- Gives a small clockwork car grip on smooth floors and table tops. Measure from the middle plane of its wheel disc.
- Disc: stainless sheet, 19.0 mm across, 0.5 thick, with a plain edge. Its six holes reach out to 7.3 mm radius and should stay open to view.
- The next disc on the same hub is 8.7 mm away.
- Rolling diameter: between 20 and 23 mm.
- The wheel runs tilted by up to about 6°, so the tread's edges touch the floor.
- Load: the car weighs 0.5 to 0.6 N; drive at the rim is up to 0.6 N.
- It must go on by hand and stay on.
- 200,000 a year, four to a car.

A soft ring that snaps over the disc needs no glue, so I mould it in TPE. At 200,000 a year an eight-cavity mould is worth having.

A groove 0.5 mm wide takes the disc's edge. It is 18.6 mm across at the bottom, so the tyre sits stretched by 2%. The lips reach in to 16.6 mm and hold the disc on both sides, yet stay outside the holes.

The outside is 21.4 mm across and 2.2 mm wide, with 1.4 mm of rubber over the groove. Its outer edges are rounded to 0.6 mm, because the tilted wheel runs on them. The tread falls 0.05 mm to each side as draft.

The groove is an undercut, formed by a disc on the core. Stripping it stretches the lips from 16.6 to 18.6 mm, about 12%, which TPE takes easily.

The model, in build123d:

```python
"""Tyre. A grooved ring that is stretched over the disc's rim."""

from build123d import *

TYRE_D, TYRE_BORE, TYRE_W, TYRE_R, TYRE_STRETCH = 21.4, 16.6, 2.2, 0.6, 0.4
DISC_D = 19
DISC_T = 0.5


def upright(face):
    return face if face.normal_at().Z > 0 else -face


def rounded(corners):
    """A polygon of (x, y) or (x, y, radius) corners."""
    face = upright(Face(Wire.make_polygon([c[:2] for c in corners])))
    for corner in (c for c in corners if len(c) == 3):
        face = face.fillet_2d(corner[2], [face.vertices().sort_by_distance((*corner[:2], 0))[0]])
    return upright(face)


def spun(corners):
    """The half section of a turned piece, from (radius, z) corners."""
    with BuildSketch(Plane.XZ) as section:
        add(rounded(corners))
    return section.sketch


half = [((DISC_D - TYRE_STRETCH) / 2, DISC_T / 2), (TYRE_BORE / 2, DISC_T / 2), (TYRE_BORE / 2 + 0.1, TYRE_W / 2, 0.3), (TYRE_D / 2 - 0.05, TYRE_W / 2, TYRE_R)]
with BuildPart() as tyre:
    revolve(spun(half + [(TYRE_D / 2, 0)] + [(c[0], -c[1], *c[2:]) for c in half[::-1]]), Axis.Z)

result = tyre.part
```
